- Visible inner surface of a makeup compact's base; seats the cream pan and holds the lid shut.
- Datum: base rim plane, above the hinge axis, y toward the hinge.
- Base: the opening is a heart 64.8 × 59.0 mm less a 1.5 mm rim, cut straight at y −51.6. A 1.8 mm peg at y −41 ends at z −5.5; an ABS rib reaches z −5.2. Floor at z −9.8. Hinge cheeks behind y −3.3 reach z −1.1.
- Pan: heart, 50.2 × 44.0 mm, 4.0 deep, tip at y −48.65, glued. Cream must not leak past it.
- Lid: inner tip wall at y −51.6, with a groove 0.25 deep and 9.5 long, its holding slope from z 0.55 to 0.8. It swings about an axis at z −3.25. Two arms 7.8 wide pass at x ±15.8. Between them and the tip its mirror frame keeps above z 0.2 as far as y −26, rising to z 3.2 at y −49.
- Thumb force at the tip 5–15 N, 1,000 cycles, oily cream.
- Slides allowed, no lifters. 100,000 needed yearly.

The difficulty is a springy catch in the few millimetres between pan and lid. I mould the deck in ABS, which can be welded to the base and springs back from about 1.2% strain.

An 8 mm wide bead reaches 0.4 mm past the lid's wall, more than the groove's depth, so it still presses when shut. A tongue about 1.0 mm thick, with 4.1 mm from a rigid root to the bead, would see 1.5 × 1.0 × 0.4 / 4.1² = 3.6%. So the tongue stands on a thin rail between two posts, and the rail twists. The slits beside it are 2 mm wide and end in 0.9 mm radii. One slide forms slit and bead.

The top rises 3 mm toward the tip to cover the tongue, and its front leans back 7° for the lid's swing.

Behind the tongue the pan's well stays closed, so cream cannot run from it into the catch. The well is 4.4 mm deep, with 0.2 mm a side at the pan's rim. The socket underneath is bored 1.6 mm at its end, tighter than the peg, so that the two melt together in the weld.

The model, in FreeCAD:

```python
"""Deck."""

import FreeCAD as App
import Part
from FreeCAD import Vector
from math import asin, atan, cos, degrees, hypot, pi, radians, sin, sqrt, tan

CASE = (-56, [(7, 26), (58, 35), (32, 39), (16, 76), (24, 80)], 0)
PAN = (-48.5, [(6, 23), (39, 46), (21.5, 35), (11, 66), (17, 85)], 3)
BASE_H, LID_H, EDGE_R = 11.3, 7, 6.5  # the open lid's lobes clear the table
WALL, SEAM, BLEND = 1.5, 0.1, 0.3  # rim of the shells, gap round the inserts, edge radius
DRAFT, RIB_DRAFT = 1, 0.5  # degrees
PLATE, RIB = 1.1, 1  # walls of the inserts
BOND = 0.1
TIP_Y = -51.6
RAMP_Y, CREST_Y, RAMP_H = -26, -49, 3  # the deck rises into the lid toward the catch
SHOULDER, SKIRT_H, SKIRT_Y = 0.5, 3, -4  # widest line and skirt of the deck
SHEAR = 0.1
PEG_Y, PEG_D, SOCKET_H = -41, 1.8, 2.5  # a peg on the base's floor places the deck next to the catch
SPRUE_Y, SPRUE_D = -26, 2.4  # the deck is gated under its well; the stub hangs clear of the base's floor
OPEN = 145
REACH, RIM_GAP = 3.4, 0.15  # axis under the lid's rim; the rims stay apart at the hinge and meet at the tip
DROP = REACH - RIM_GAP  # axis under the base's rim
HINGE_X, SLOT_W, SLOT_Y = 15.8, 8.1, -2.2
ROLL_R, ROLL_FROM = 3.2, 12  # the lid rolls round the lobes and lies clear of a bevel under them
FRONT_Y = TIP_Y + SEAM
LEAN = 7  # the deck's front leans away from the lid's swing
BEAD_L = 8
BITE = 0.4  # the bead's reach past the lid's wall
GROOVE = 0.25
LIP_H = 0.55
BEAD_Z = LIP_H + 0.9 * GROOVE  # the bead's crest lies near the deep end of the groove's holding slope
LEAD_IN, HOLD = 35, 45  # slopes over and under the bead
TONGUE_W, TONGUE_T, TONGUE_ROOT, TONGUE_TOP = BEAD_L, 1.1, -3.3, 1.6
RAIL_H, POST, SIDE_SLIT, TOP_SLIT = 4.3, 1.3, 2, 0.4  # the tongue stands on a rail between two posts
NOSE, POCKET_L = 0.9, 4.2  # the well's wall behind the tongue, and the length of the posts
SHEET = 0.3
PAN_H = 4
PAN_R = 0.9
PAN_SUNK, PAN_PLAY = 0.3, 0.2
WELL_H = PAN_SUNK + PAN_H + BOND
UNDERSIDE = -WELL_H - PLATE
HINGES = [(HINGE_X, 0), (-HINGE_X, 0)]


def slope(angle):
    return tan(radians(angle))


def behind(y, z=0, lean=0):
    """All that lies on the hinge's side of an upright plane across the case; its top leans toward the hinge."""
    box = Part.makeBox(120, 80, 120, Vector(-60, y, z - 60))
    return box.rotated(Vector(0, y, z), Vector(1, 0, 0), -lean)


def about_axis(angle, radius, along=0):
    """A point about the hinge axis, so many degrees back from straight up, moved along the tangent."""
    a = radians(angle)
    return Vector(0, radius * sin(a) + along * cos(a), radius * cos(a) - along * sin(a) - DROP)


def across(wire, width):
    """A profile seen from the side, extruded evenly to the left and right."""
    return Part.Face(wire).translated(Vector(-width / 2, 0, 0)).extrude(Vector(width, 0, 0))


def block(x, y, z, width, length, height, way=1):
    """A box that narrows upward from z, or downward if way is -1."""
    d = height * slope(RIB_DRAFT)
    w, l = width / 2, length / 2
    wedge = Part.makeWedge(-w, 0, -l, d - l, d - w, w, height, l, l - d, w - d)
    return wedge.rotated(Vector(0, 0, 0), Vector(1, 0, 0), 90 * way).translated(Vector(x, y, z))


def heart(z, shape, inset=0, narrowing=0):
    """The arcs of a heart; narrowing offsets the whole outline inward, with the notch's fillet."""
    tip, arcs, cleft = shape
    blend = (cleft + inset if cleft else BLEND) + narrowing
    inset += narrowing
    x, y, way, last = 0, tip, 0, 0
    side = []
    for radius, turn in arcs:
        # Centre of the arc, and its ends as headings; the last one runs into the notch's fillet
        x -= (radius - last) * sin(way)
        y += (radius - last) * cos(way)
        r = radius - inset
        end = way + radians(turn)
        if (radius, turn) == arcs[-1]:
            end = pi + asin(x / (r + blend))
        for a in ((way + end) / 2, end):
            side.append((x + r * sin(a), y - r * cos(a)))
        way, last = end, radius
    notch = (0, y + sqrt((r + blend) ** 2 - x**2) - blend)

    side = side[1:]
    path = [(0, tip + inset), *side, notch, *[(-px, py) for px, py in reversed(side)]]
    path = [Vector(px, py, z) for px, py in path]
    starts = [path[-1], *path[1:-1:2]]
    return [Part.Arc(*points).toShape() for points in zip(starts, path[::2], path[1::2])]


def plug(shape, inset, z, height, way=1):
    """A heart that narrows upward from z, or downward if way is -1."""
    base = heart(z, shape, inset)
    end = heart(z + way * height, shape, inset, height * slope(DRAFT))
    # The top comes first: its face points up, so the shell is sewn with its outside out
    top, bottom = (end, base) if way > 0 else (base, end)
    faces = [Part.Face(Part.Wire(top)), Part.Face(Part.Wire(bottom))]
    for a, b in zip(top, bottom):
        line = Part.makeLine(a.valueAt(a.FirstParameter), b.valueAt(b.FirstParameter))
        turn = degrees(a.LastParameter - a.FirstParameter)
        faces.append(line.revolve(a.Curve.Center, a.Curve.Axis, turn))
    shell = Part.makeCompound(faces)
    shell.sewShape()
    return Part.makeSolid(shell)


def rounded(body, z, radius):
    """A body with fillets on its level edges at z."""
    return body.makeFillet(radius, [e for e in body.Edges if abs(e.CenterOfMass.z - z) < 1e-5])


def dome(z, height, inset=0, way=1):
    """The outside of a shell, or with an inset the room in it."""
    body = plug(CASE, inset, z, height - inset, way)
    return rounded(body, z + way * (height - inset), EDGE_R - inset)


def ramp(lift=0):
    """All that lies under the deck's top line, lifted."""
    top = RAMP_H + lift
    middle = Vector(0, (RAMP_Y + CREST_Y) / 2, RAMP_H / 2 + lift)
    # Two equal arcs, level at their outer ends; run and rise lead to the middle of each
    run = hypot(RAMP_Y - CREST_Y, RAMP_H) / 4
    rise = run * tan(atan(RAMP_H / (RAMP_Y - CREST_Y)) / 2)
    start, crest = Vector(0, RAMP_Y, lift), Vector(0, CREST_Y, top)
    lower = Part.Arc(start, Vector(0, RAMP_Y - run, lift + rise), middle).toShape()
    upper = Part.Arc(middle, Vector(0, CREST_Y + run, top - rise), crest).toShape()
    lines = Part.makePolygon(
        [crest, Vector(0, -80, top), Vector(0, -80, -40), Vector(0, 30, -40), Vector(0, 30, lift), start]
    )
    return across(Part.Wire([lower, upper, *lines.Edges]), 120)


def roll():
    """The back of the base from the side: rounded about the hinge axis, and bevelled below along the open lid."""
    start, end = about_axis(ROLL_FROM, ROLL_R), about_axis(OPEN, ROLL_R)
    arc = Part.Arc(start, about_axis(90, ROLL_R), end).toShape()
    lines = Part.makePolygon(
        [end, about_axis(OPEN, ROLL_R, 120), about_axis(ROLL_FROM, ROLL_R, -90), start]
    )
    return across(Part.Wire([arc, *lines.Edges]), 120)


def slots():
    return Part.makeCompound([block(x, y + SLOT_Y + 6, 0, SLOT_W, 12, BASE_H, -1) for x, y in HINGES])


def well():
    """The pan's seat."""
    above = RAMP_H + 1
    body = plug(PAN, -SHEET / 2 - PAN_PLAY - above * slope(DRAFT), above, above + WELL_H, -1)
    return rounded(body, -WELL_H, PAN_R / 2)


def pocket():
    # The room behind the tongue is open below, and ends at the wall and floor of the well
    top = TONGUE_TOP + TOP_SLIT
    flare = 2 * BASE_H * slope(RIB_DRAFT)
    room = block(
        0,
        FRONT_Y + TONGUE_T + POCKET_L / 2,
        top - BASE_H,
        TONGUE_W + 2 * SIDE_SLIT + flare,
        POCKET_L + flare,
        BASE_H,
    )
    return room.cut(plug(PAN, -SHEET / 2 - PAN_PLAY - NOSE - top * slope(DRAFT), top, top + WELL_H + PLATE, -1))


def hollow():
    # The room under the deck's top plate, inside its skirt
    return (
        plug(CASE, WALL + SEAM + RIB, -SKIRT_H, SKIRT_H + RAMP_H)
        .common(behind(FRONT_Y + TONGUE_T, lean=DRAFT))
        .fuse(Part.makeBox(70, 10, 10, Vector(-35, SKIRT_Y, -5)))
        .common(ramp(-PLATE))
    )


inset = WALL + SEAM
# Front wall with a post on each side
front = block(
    0,
    TIP_Y + (TONGUE_T + POCKET_L) / 2,
    RAMP_H,
    TONGUE_W + 2 * (SIDE_SLIT + POST),
    TONGUE_T + POCKET_L,
    RAMP_H - TONGUE_ROOT + RAIL_H,
    -1,
).common(
    dome(-SHOULDER, LID_H, inset + SEAM).fuse(dome(-SHOULDER, BASE_H - SHOULDER, inset + SEAM, -1))
)

deck = (
    # Top plate and skirt; the raised edge is rounded to enter the lid
    dome(-SHOULDER, LID_H, inset)
    .fuse(plug(CASE, inset, -SHOULDER, SKIRT_H - SHOULDER, -1))
    .cut(hollow())
    # Wall and floor of the well
    .fuse(plug(PAN, -SHEET / 2 - PAN_PLAY - RIB - RAMP_H * slope(DRAFT), RAMP_H, RAMP_H - UNDERSIDE, -1))
    .fuse(front)
    .common(ramp())
    .common(roll())
    .common(behind(FRONT_Y, -SHOULDER, LEAN))
    .common(behind(FRONT_Y, -SHOULDER, -RIB_DRAFT))
)

# Socket for the peg, and the sprue's stub, which is clipped level with it
bore_r = PEG_D / 2 - SHEAR
socket_r = PEG_D / 2 + RIB
narrowing = SOCKET_H * slope(DRAFT)
peg_at, sprue_at = Vector(0, PEG_Y, UNDERSIDE), Vector(0, SPRUE_Y, UNDERSIDE)
below = Vector(0, 0, -1)
bore = Part.makeCone(bore_r, bore_r + narrowing, SOCKET_H, peg_at, below)
socket = Part.makeCone(socket_r, socket_r - narrowing, SOCKET_H, peg_at, below).cut(bore)
sprue = Part.makeCone(SPRUE_D / 2, SPRUE_D / 2 - narrowing, SOCKET_H, sprue_at, below)
deck = deck.fuse(socket).fuse(sprue)

# The well, with a rounded rim
seat = well()
deck = deck.cut(seat).removeSplitter()
rim = [
    e
    for e in deck.Edges
    if e.CenterOfMass.z > -SEAM and all(seat.distToShape(v)[0] < SEAM for v in e.Vertexes)
]
deck = deck.makeFillet(BLEND, rim)
deck = deck.cut(pocket()).cut(slots())

# A slit with rounded ends frees the tongue
tongue = Part.makeBox(
    TONGUE_W, TONGUE_T + SEAM, TONGUE_TOP - TONGUE_ROOT, Vector(-TONGUE_W / 2, TIP_Y, TONGUE_ROOT)
)
slit = Part.makeBox(
    TONGUE_W + 2 * SIDE_SLIT,
    TONGUE_T + SEAM,
    TONGUE_TOP + TOP_SLIT - TONGUE_ROOT,
    Vector(-TONGUE_W / 2 - SIDE_SLIT, TIP_Y, TONGUE_ROOT),
).cut(tongue)
ends = [
    e for e in slit.Edges if abs(e.CenterOfMass.z - TONGUE_ROOT) < 1e-5 and e.BoundBox.YLength > TONGUE_T
]
slit = slit.makeFillet(0.45 * SIDE_SLIT, ends)
deck = deck.cut(slit)

# Bead
rise, root = TONGUE_TOP - BEAD_Z, 2 * BITE
profile = [(0, 0), (root, -root / slope(HOLD)), (root, rise), ((rise - SEAM) * slope(LEAD_IN), rise), (0, SEAM), (0, 0)]
bead = across(Part.makePolygon([Vector(0, TIP_Y - BITE + y, BEAD_Z + z) for y, z in profile]), BEAD_L)

result = deck.fuse(bead).removeSplitter()
Part.show(result)
```
